The floor of a wheeled compressor cabinet is 2.5 mm steel sheet, flat over 592 mm between its upturned sides, and two of these parts keep it from sagging under the compressor and pressure vessels that stand on it. Measured from the cabinet's front face, one lies under the floor in a free band from 398 to 532 mm, between two rows of bolt heads, and the other from 548 to 704 mm, between bolt heads and nuts; the floor's underside is 101.5 mm above the ground. Each must carry half of a 120 kg machine, 590 N, at mid-span between sides 600 mm apart, indoors, and 600 are needed a year.

The load bends the floor by 590 N × 600 mm / 4 = 88.5 N·m. Even a strip of bare floor 300 mm wide has a section modulus of only 300 × 2.5² / 6 = 313 mm³ and would see 283 MPa, which is beyond the yield of mild sheet.

I therefore fold a hat from 2 mm DC01, 44 mm wide and 24 mm high. Its modulus is about 1,600 mm³, so it carries the whole moment at about 55 MPa without help from the floor. At 600 a year, cutting and folding need no tool of their own.

- **Brims:** 16 mm on each side, with 14 mm lying flat for spot welds. The hat is 76 mm wide in all and fits both bands between the bolts.
- **Length:** 580 mm, which ends 6 mm short of the floor's bends on each side.
- **Height:** 77.5 mm stays free above the ground.

It is powder coated together with the floor.

CAD program (FreeCAD, mm):

```python
"""Stiffener, drawn upside down: z = 0 is the floor's underside, z points to the ground, and y runs across the cabinet."""

import math

import FreeCAD as App
import Part
from FreeCAD import Vector

BOTH = (-1, 1)
BRACKET_T = 2
STIFFENER_W, STIFFENER_H, STIFFENER_BRIM, STIFFENER_L = 44, 24, 16, 580


def fold(path, t, length):
    """Sheet folded at right angles along a middle line, at an inside radius of t, half its length to each side of the XZ plane."""
    corners = [Vector(x, 0, z) for x, z in path]
    ways = [(b - a).normalize() for a, b in zip(corners, corners[1:])]
    normals = [Vector(-w.z, 0, w.x) * (t / 2) for w in ways]
    shifts = [normals[0], *(a + b for a, b in zip(normals, normals[1:])), normals[-1]]
    hands = [round(a.x * b.z - a.z * b.x) for a, b in zip(ways, ways[1:])]
    edges = []
    for s in BOTH:
        points = [p + shift * s for p, shift in zip(corners, shifts)]
        start = points[0]
        for p, a, b, hand in zip(points[1:], ways, ways[1:], hands):
            r = t * (1.5 - s * hand / 2)
            bend_start, bend_end = p - a * r, p + b * r
            middle = p + (b - a) * (r * (1 - math.sqrt(0.5)))
            edges.append(Part.LineSegment(start, bend_start).toShape())
            edges.append(Part.Arc(bend_start, middle, bend_end).toShape())
            start = bend_end
        edges.append(Part.LineSegment(start, points[-1]).toShape())
    for k in (0, -1):
        edges.append(Part.LineSegment(corners[k] - shifts[k], corners[k] + shifts[k]).toShape())
    section = Part.Face(Part.Wire(Part.sortEdges(edges)[0]))
    section.translate(Vector(0, -length / 2, 0))
    return section.extrude(Vector(0, length, 0))


def hat(width, height, brim, length):
    """A hat section along y, standing on z = 0."""
    x, low, high = (width - BRACKET_T) / 2, BRACKET_T / 2, height - BRACKET_T / 2
    return fold([(-width / 2 - brim, low), (-x, low), (-x, high), (x, high), (x, low), (width / 2 + brim, low)], BRACKET_T, length)


result = hat(STIFFENER_W, STIFFENER_H, STIFFENER_BRIM, STIFFENER_L)
Part.show(result)
```
